Inside a chiller's cabinet, this part carries the cold bath and has the pump hanging beneath it. Coordinates: x from the centreline, y back from the cabinet front, z up from the bench.

- Bath: rests on a foam slab 169 × 321 mm, centred at (0, 233), underside at z = 407. Allow 100 N.
- Bath fittings up to 19 mm thick, some lagged below, pass down at (42, 140), (-42, 170), (0, 135), (-20, 351) and (-20, 300). A lagged hose, 36 mm over its foam, passes at (-46, 407).
- Pump: 1.6 kg; 4.5 mm foot holes at x = 0 and 84, y = 280 and 320.
- Supports: bulkhead face at y = 71.5 and rear panel face at y = 479, both with 4.8 mm holes at x = ±74, z = 393. Posts with outer faces at x = ±96.5 have 3.2 mm holes at y = 424 and 440, z = 393.
- Side walls start at x = ±104; their rear flanges reach in to x = ±84 at y = 478.
- Earth leads, at five points, and three cable ties attach.
- 400 a year, in damp air.

A flat plate would sag, so this is a tray of 1.5 mm galvanised steel, laser cut, with four rims folded down 22 mm. The zinc takes the damp without painting.

The side rims work as beams between bulkhead and posts, 360 mm apart. Give one rim half the bath, 50 N spread along it, and the whole pump, 16 N at its middle. The moment is 50 × 360 / 8 + 16 × 360 / 4 = 3690 N·mm. The rim alone has a section modulus of 121 mm³, so the stress is about 30 MPa.

The tray is 407.5 mm long, to meet bulkhead and rear panel, and 196 mm wide, so its side rims lie outside the posts. The end rims are 166 mm wide, so the rear one passes between the walls' rear flanges with 1 mm each side.

Five 22 mm holes clear the bath's fittings and one of 36 mm takes the lagged hose. Four pressed-in M4 studs hold the pump from below, so nothing has to be held from above under the bath. Rim holes are 3.2 mm where screws cut their thread and 4.8 mm where they pass through. Earth studs and tie holes complete it.

The part in build123d (millimetres):

```python
"""Shelf."""

import math
from build123d import *

X, Y, Z = Vector(1, 0, 0), Vector(0, 1, 0), Vector(0, 0, 1)
SIDES = (-1, 1)
HALF_W = 105
DEPTH = 480
T, CHASSIS_T = 1, 1.5  # panels and chassis, each bent to an inside radius of its thickness
FOOT_H = 15
SEAM = 0.5
SEAM_X = 78
PANEL_X = SEAM_X - SEAM
RETURN = 19
REAR_FLANGE = 21
SIDE_TOP = 295
TAB_IN = 11
SOLE_SCREW = 18
TAP_CLEAR = 4.8
TAP_PILOT = 3.2
STUD_D = 4
PANEL_PIN_Y = 11
PANEL_PIN_Z = 549.5
FRONT_BOND_Z = 525
INLET_Z = 330
BASE_Z = FOOT_H + T
CHASSIS_X = 98
CHASSIS_RIM = 22
SHELF_Z = 407
BULKHEAD_Y = 70
UNDER_SHELF = SHELF_Z - CHASSIS_T
POST_Y = 432
POST_SCREW_YS, LOW_SCREW_Z, HIGH_SCREW_Z = (POST_Y - 8, POST_Y + 8), BASE_Z + 14, SHELF_Z - 14
WALL_SCREW_YS, SHELF_SCREW_X, SILL_SCREW_X, SILL_SCREW_Z = (90, POST_Y), 74, 25, 298
TIE_YS, TIE_Z = (130, 250, 370), SHELF_Z - 15
CASING_TOP = 285
CASING_FIX_X, CASING_SCREW_Y, CASING_STUD_Y = 50, 86, 38
LAG = 9
COIL_YS = (115, 351)
COIL_IN = (-20, COIL_YS[1])
COIL_OUT = (-20, 300)
SUCTION_AT = (42, 140)
DRAIN_AT = (-42, 170)
PROBE_AT = (0, 135)
HOSE, DRAIN_HOSE = 12, 8  # bores of the hoses
HOSE_WALL = {HOSE: 3, DRAIN_HOSE: 2}
HOSE_D = HOSE + 2 * HOSE_WALL[HOSE]
PUMP_AT = Vector(SUCTION_AT[0], 205, 343)  # middle of the pump head's face
PUMP_HOLES = [(s * 42, y) for s in SIDES for y in (75, 115)]
PORT_X = 46
PORT_Y = 407


def at(point, axis=Z, x_dir=None):
    """The place of a piece whose own z axis points along axis."""
    return Plane(origin=point, x_dir=x_dir, z_dir=axis).location


def folded(points, way, length, t=T, radius=None):
    """Sheet bent at each corner of a line through its middle, and run out along way."""
    plane = Plane(points[0], z_dir=way)
    with BuildPart() as sheet:
        with BuildSketch(plane):
            with BuildLine():
                FilletPolyline(*[plane.to_local_coords(Vector(p)) for p in points], radius=radius or 1.5 * t)
            trace(line_width=t)
        extrude(amount=length, dir=way)
    return sheet.part


def pierce(places, d, reach=3):
    """Round holes through the sheet at each place."""
    with Locations(*places):
        Cylinder(d / 2, 2 * reach, mode=Mode.SUBTRACT)


TAPPERS = {
    "casing": [at((s * CASING_FIX_X, CASING_SCREW_Y, BASE_Z), -Z) for s in SIDES],
    "post foot": [at((s * CHASSIS_X, y, LOW_SCREW_Z), s * X) for s in SIDES for y in POST_SCREW_YS],
    "post head": [at((s * CHASSIS_X, y, HIGH_SCREW_Z), s * X) for s in SIDES for y in POST_SCREW_YS],
    "shelf": [at((s * SHELF_SCREW_X, BULKHEAD_Y, HIGH_SCREW_Z), -Y) for s in SIDES],
    "walls": [at((s * (HALF_W - SOLE_SCREW), y, FOOT_H), -Z) for s in SIDES for y in WALL_SCREW_YS],
    "sill": [at((s * SILL_SCREW_X, RETURN - T, SILL_SCREW_Z), -Y) for s in SIDES],
    "rear": [at((s * SHELF_SCREW_X, DEPTH, HIGH_SCREW_Z), Y) for s in SIDES],
}
STUDS = {
    **{wall: [at((s * (SEAM_X + T), PANEL_PIN_Y, PANEL_PIN_Z), -s * X)] for wall, s in zip(("Left wall-1", "Right wall-1"), SIDES)},
    "Condenser casing-1": [at((s * CASING_FIX_X, CASING_STUD_Y, CASING_TOP - CHASSIS_T)) for s in SIDES],
    "Shelf-1": [at((PUMP_AT.X + x, PUMP_AT.Y + y, SHELF_Z), -Z) for x, y in PUMP_HOLES],
}
EARTHS = {  # the first stud takes the supply's earth alone; the others take the bonding leads
    "Shelf-1": [*[at((*p, SHELF_Z), -Z) for p in ((-15, 435), (-65, 205), (45, 425), (76, 170))], at((-15, 460, UNDER_SHELF))],
    "Bulkhead-1": [at((20, BULKHEAD_Y + CHASSIS_T, FRONT_BOND_Z), -Y)],
    "Left wall-1": [at((TAB_IN - HALF_W, 215, SIDE_TOP))], "Right wall-1": [at((HALF_W - TAB_IN, 400, SIDE_TOP))],
    "Front panel-1": [at((PANEL_X, PANEL_PIN_Y, FRONT_BOND_Z), -X)], "Rear panel-1": [at((0, DEPTH, INLET_Z), -Y)],
}


def tray(z, rim, front, back, end_half):
    """Chassis sheet with its outer face at z and four rims, up or down by the sign of rim."""
    m = CHASSIS_T / 2
    mid, x, bend = z + math.copysign(m, rim), CHASSIS_X - m, 2 * CHASSIS_T + 1
    with BuildPart() as pan:
        add(folded([(a, front + bend, b) for a, b in ((-x, z + rim), (-x, mid), (x, mid), (x, z + rim))], Y, back - front - 2 * bend, CHASSIS_T))
        add(folded([(-end_half, *p) for p in ((front + m, z + rim), (front + m, mid), (back - m, mid), (back - m, z + rim))], X, 2 * end_half, CHASSIS_T))
    return pan.part


with BuildPart() as shelf:
    add(tray(SHELF_Z, -CHASSIS_RIM, BULKHEAD_Y + CHASSIS_T, DEPTH - T, HALF_W - REAR_FLANGE - 1))
    pierce([(*p, SHELF_Z) for p in (SUCTION_AT, DRAIN_AT, PROBE_AT, COIL_IN, COIL_OUT)], 22)
    pierce([(-PORT_X, PORT_Y, SHELF_Z)], HOSE_D + 2 * LAG)
    pierce(STUDS["Shelf-1"] + EARTHS["Shelf-1"], STUD_D)
    pierce(TAPPERS["shelf"] + TAPPERS["rear"], TAP_PILOT)
    pierce(TAPPERS["post head"] + [at((-CHASSIS_X, y, TIE_Z), X) for y in TIE_YS], TAP_CLEAR)

result = shelf.part
```
